In a heated vacuum gauge an aluminium oven warms a metal pressure capsule. The capsule's reading shifts with the slightest force, so this part must pass heat from oven to capsule and almost no force.

Measured from the step in the oven on which it lies:
- The capsule's flat underside is 0.8 mm above the step and 50 mm in diameter.
- The oven's bore is 53 mm above the step and 45.2 mm below it.
- At assembly the part has to come over a 45 mm collar that is already fixed below the capsule.
- Contact must last while oven and capsule grow at different rates between 15 and 100 °C.
- The part is outside the vacuum and meets no process gas.
- Quantity: 3,000 a year.

A metal link would carry heat best, but it would also push on the capsule whenever the oven grows. I use a soft, heat-conducting silicone, which stands 100 °C and gives way.

The sheet is 1 mm thick and the space is 0.8 mm, so it is squeezed by 20%. That keeps it touching both faces as they move, and the force stays low and even round the rim.

The ring is 52 mm outside, 0.5 mm a side clear of the oven's bore, so it has room to spread. The hole is 45.2 mm: it slips over the 45 mm collar and lines up with the oven's lower bore. Under the 50 mm capsule this leaves a contact band 2.4 mm wide. The ring itself is 3.4 mm wide, enough for a steel-rule die to cut cleanly from sheet.

The part in build123d (millimetres):

```python
"""Thermal gasket."""

from build123d import *

FOOT_BORE = 45.2
GASKET_T = 1
SPREADER_D = 52
UP = (Align.CENTER, Align.CENTER, Align.MIN)


def rod(d, z0, z1, mode=Mode.ADD):
    with Locations((0, 0, z0)):
        Cylinder(d / 2, z1 - z0, align=UP, mode=mode)


def bore(d, z0, z1, at=((0, 0),)):
    with Locations(*at):
        rod(d, z0, z1, Mode.SUBTRACT)


d = SPREADER_D
hole = FOOT_BORE
t = GASKET_T

with BuildPart() as p:
    rod(d, 0, t)
    bore(hole, 0, t)

result = p.part
```
